A round blade is raised and lowered in a hand-cranked cable stripper; this part carries it. Depths count down from its top face.

- It slides between flat faces 55.5 mm apart: the right one plain, the left one with three adjustable M6 screw tips. In mid-position these lie at depths 22 and 39. Travel is 13.6 mm down and 12.4 mm up.
- An M10 screw turns freely through the top. A 25 mm washer presses from above; a 5 mm nut lifts from below with 0.2 mm of play, and the screw's tip stands 1 mm out of it.
- The blade is 44 mm across. Its 34.46 mm axle lies at depth 41, straight below the M10 screw, held by an M5 screw in each end. The 5 mm high heads run in slots in the 5 mm side walls; on each side a bearing covers part of the slot outside.
- A cover 1.5 mm thick fixes to the back with two M4 screws, 24 mm apart at depth 5.5. It stays 0.2 mm inside the side walls' rear edges, which lie 25 mm behind the M10 screw's axis.
- Loads: 400 N upward, 250 N fore and aft. 4,000 a year.

An inverted U holds the axle at both ends and takes the screw in its bridge. The section is the same all along its depth, so it is extruded in 6061-T6 and sawn to 41 mm. The legs' faces are then skimmed in one set-up, and both axle holes are drilled in one pass.

The width is 54.5 mm, and the left screw tips take up the rest. The fork is 34.5 mm wide, 0.04 mm over the axle. The bridge is 11 mm thick. Nut, screw tip and play below it end at depth 17.2, and the blade's top is at 19.

The legs reach to depth 54, because the lower tips bear at 51.4 when the part is fully up. The outer faces taper by 0.3 mm over the top 5 mm only, above the highest place that the upper tip touches.

A groove 0.6 mm deep sinks the right screw head, which leaves it 0.6 mm short of the bearing. The left head needs no groove: the screw tips hold the part to the right, so that head ends about 1 mm short of its bearing. The M4 threads run 9 mm into the bridge's back.

CAD program (FreeCAD, mm):

```python
"""Carrier. Origin: the middle of the screw's hole in its top."""

import FreeCAD as App
import Part
from FreeCAD import Vector

M4, M5, M6, M8, M10 = 4, 5, 6, 8, 10
PITCH = {M4: 0.7, M5: 0.8, M6: 1, M8: 1.25, M10: 1.5}
CLEAR = {M4: 4.5, M5: 5.2, M6: 6.6}  # close on M5, whose screws also locate
CARRIER_W, CARRIER_H, CARRIER_D = 54.5, 54, 41
CARRIER_LEG, CARRIER_BRIDGE = 10, 11
FORK_W = CARRIER_W - 2 * CARRIER_LEG
LEAD_IN, LEAD_IN_L = 0.3, 5  # the milled sides run out below the top
SEAT_W, SEAT_DEPTH = 11, 0.6  # a groove that sinks the right axle screw clear of the bearing outside the wall
SCREW_HOLE = 12
REAR_PLAY = 0.2
AXLE_DROP = 41
FRAME_REAR = 25
GUARD_T = 1.5
GUARD_SCREW_X, GUARD_TAP = 12, 9
CARRIER_REAR = FRAME_REAR - REAR_PLAY - GUARD_T


def carrier_section(stock=0):
    """The extrusion has stock on both faces of each leg."""
    outside, inside = CARRIER_W / 2 + stock, FORK_W / 2 - stock
    leg = [(inside, -CARRIER_BRIDGE), (inside, -CARRIER_H), (outside, -CARRIER_H)]
    lead_in = [(outside, -LEAD_IN_L * (1 + stock / LEAD_IN)), (CARRIER_W / 2 - LEAD_IN, 0)]
    seat_x = CARRIER_W / 2 - SEAT_DEPTH
    seat_bottom, seat_top = -AXLE_DROP - SEAT_W / 2, -AXLE_DROP + SEAT_W / 2
    seat = [(outside, seat_bottom), (seat_x, seat_bottom), (seat_x, seat_top), (outside, seat_top)]
    left = [(-x, z) for x, z in reversed(leg + lead_in)]
    points = [Vector(x, CARRIER_REAR, z) for x, z in leg + seat + lead_in + left]
    return Part.Face(Part.makePolygon(points + points[:1]))


carrier = carrier_section().extrude(Vector(0, -CARRIER_D, 0))

holes = [
    Part.makeCylinder(SCREW_HOLE / 2, CARRIER_BRIDGE, Vector(0, 0, -CARRIER_BRIDGE)),
    Part.makeCylinder(CLEAR[M5] / 2, CARRIER_W, Vector(-CARRIER_W / 2, 0, -AXLE_DROP), Vector(1, 0, 0)),
]
for x in (-GUARD_SCREW_X, GUARD_SCREW_X):
    base = Vector(x, CARRIER_REAR, -CARRIER_BRIDGE / 2)
    holes.append(Part.makeCylinder(M4 / 2, GUARD_TAP, base, Vector(0, -1, 0)))
    holes.append(Part.makeCylinder((M4 - PITCH[M4]) / 2, GUARD_TAP + 3 * PITCH[M4], base, Vector(0, -1, 0)))
for hole in holes:
    carrier = carrier.cut(hole)

result = carrier.removeSplitter()
Part.show(result)
```
